This base carries an optical encoder on a motor's rear face, the datum for heights. The face has a 6.5 mm centring hole and two M1.6 threads 7.2 mm out at 45 and 225 degrees. A 4 mm shaft passes through, with an 8 mm hub from 1.9 to 5.9 mm and an 11 mm code disc at 8.2 mm. The circuit board, 17.6 mm across, has its underside at 10.8 mm and two M1.6 screws at x 1, y ±7.2 mm. Its fork sensor hangs down to 6.8 mm on the +x side, so the board must slide in sideways over the disc and stop against two 1 mm pins at x −1.4, y ±7.2 mm. A cover with an 18 mm bore slides over everything and takes M1.6 screws from ±x at 4 mm. The hub's clamping screw is reached from the side, at 140 degrees. Yearly need: 20,000.

Board, sensor and cover all take their place from this piece, so I make it in one: an A380 die casting, turned where it fits and drilled in a jig.

A 1.5 mm floor carries two pillars at ±y and two lugs at ±x. The pillars rise to 10.8 mm and start 5.7 mm from the axis, just outside the disc's 5.5 mm radius. Their tops have the tapped holes and 3 mm deep holes for the pins. The lugs stop at 6 mm, 0.8 mm under the sensor, and take the cover's screws. Between lug and pillar the side stays open for the key to the hub's screw.

Floor, lugs and pillars are turned to 17.95 mm, so the cover slides on with 0.05 mm of play. A 6.47 mm spigot, 1 mm long, centres the base on the motor, and a 4.5 mm hole clears the shaft.

The model, in FreeCAD:

```python
"""Encoder base."""

import FreeCAD as App
import Part
from FreeCAD import Vector
from math import cos, radians, sin, tan

M1_6 = 1.6
M1_6_CLEAR = 1.8
M1_6_PITCH = 0.35
EDGE = 0.2
DRAFT_OUT = 1
ROOM_R = 0.6
CAST_R = 0.5
REAR_HOLE = 6.5
COVER_BORE = 18
COVER_SCREW_AT = 4
BASE_D, BASE_T, BASE_HOLE = COVER_BORE - 0.05, 1.5, 4.5  # floor, lugs and pillars are turned to slide in the cover
SPIGOT_D, SPIGOT_H = REAR_HOLE - 0.03, 1
BASE_SCREW_R = 7.2
BASE_SCREW_ANGLE = 45
LUG_W, LUG_IN, LUG_H = 4, 5.2, 6
PILLAR_W, PILLAR_IN, PILLAR_H, PILLAR_SCREW_AT = 5.6, 5.7, 10.8, (1, 7.2)
PILLAR_THREAD, PILLAR_DRILLED = 3.8, 5
PIN_AT = (-1.4, 7.2)
PIN_D = 1
PIN_DEEP = 3
UP = Vector(0, 0, 1)
DOWN = Vector(0, 0, -1)


def polar(r, angle):
    return r * cos(radians(angle)), r * sin(radians(angle))


def both_sides(x, y):
    return [(x, y), (x, -y)]


BASE_SCREWS = [polar(BASE_SCREW_R, BASE_SCREW_ANGLE + turn) for turn in (0, 180)]
PILLAR_SCREWS = both_sides(*PILLAR_SCREW_AT)
PIN_SPOTS = both_sides(*PIN_AT)


def post_outline(start, width, inset, z):
    """The rounded outline of a post on +x at that height, drawn in by the inset."""
    x_in, x_out = start + ROOM_R, start + BASE_D / 2 - ROOM_R
    y = width / 2 - ROOM_R
    centres = [(x_out, y), (x_in, y), (x_in, -y), (x_out, -y)]
    arcs = [
        Part.makeCircle(ROOM_R - inset, Vector(cx, cy, z), UP, 90 * i, 90 * i + 90)
        for i, (cx, cy) in enumerate(centres)
    ]
    edges = []
    for arc, following in zip(arcs, arcs[1:] + arcs[:1]):
        edges += [arc, Part.makeLine(arc.Vertexes[-1].Point, following.Vertexes[0].Point)]
    return Part.Wire(edges)


def base_posts():
    """Two lugs for the cover and two pillars for the board, on a floor that is yet to be trimmed round."""
    floor = Part.makeCylinder(BASE_D, BASE_T)
    posts = []
    for turn, start, width, height in ((0, LUG_IN, LUG_W, LUG_H), (90, PILLAR_IN, PILLAR_W, PILLAR_H)):
        inset = (height - BASE_T) * tan(radians(DRAFT_OUT))
        foot = post_outline(start, width, 0, BASE_T)
        top = post_outline(start, width, inset, height)
        post = Part.makeLoft([foot, top], True, True)
        posts += [post.rotated(Vector(0, 0, 0), UP, angle) for angle in (turn, turn + 180)]
    part = floor.multiFuse(posts).removeSplitter()
    roots = [e for e in part.Edges if abs(e.CenterOfMass.z - BASE_T) < 0.01 and e.Length < BASE_D]
    return part.makeFillet(CAST_R, roots)


base = base_posts().common(Part.makeCylinder(BASE_D / 2, PILLAR_H))

spigot = Part.makeCylinder(SPIGOT_D / 2, SPIGOT_H, Vector(0, 0, -SPIGOT_H))
spigot = spigot.makeChamfer(EDGE, [e for e in spigot.Edges if abs(e.CenterOfMass.z + SPIGOT_H) < 0.01])
base = base.fuse(spigot).removeSplitter()

through = SPIGOT_H + PILLAR_H + 2
holes = [Part.makeCylinder(BASE_HOLE / 2, through, Vector(0, 0, -SPIGOT_H - 1))]
for x, y in BASE_SCREWS:
    holes.append(Part.makeCylinder(M1_6_CLEAR / 2, through, Vector(x, y, -SPIGOT_H - 1)))
for x, y in PILLAR_SCREWS:
    holes.append(Part.makeCylinder(M1_6 / 2, PILLAR_THREAD, Vector(x, y, PILLAR_H), DOWN))
    holes.append(Part.makeCylinder((M1_6 - M1_6_PITCH) / 2, PILLAR_DRILLED, Vector(x, y, PILLAR_H), DOWN))
for x, y in PIN_SPOTS:
    holes.append(Part.makeCylinder(PIN_D / 2, PIN_DEEP, Vector(x, y, PILLAR_H), DOWN))
holes.append(Part.makeCylinder(M1_6 / 2, 2 * BASE_D, Vector(-BASE_D, 0, COVER_SCREW_AT), Vector(1, 0, 0)))
for hole in holes:
    base = base.cut(hole)

result = base.removeSplitter()
Part.show(result)
```
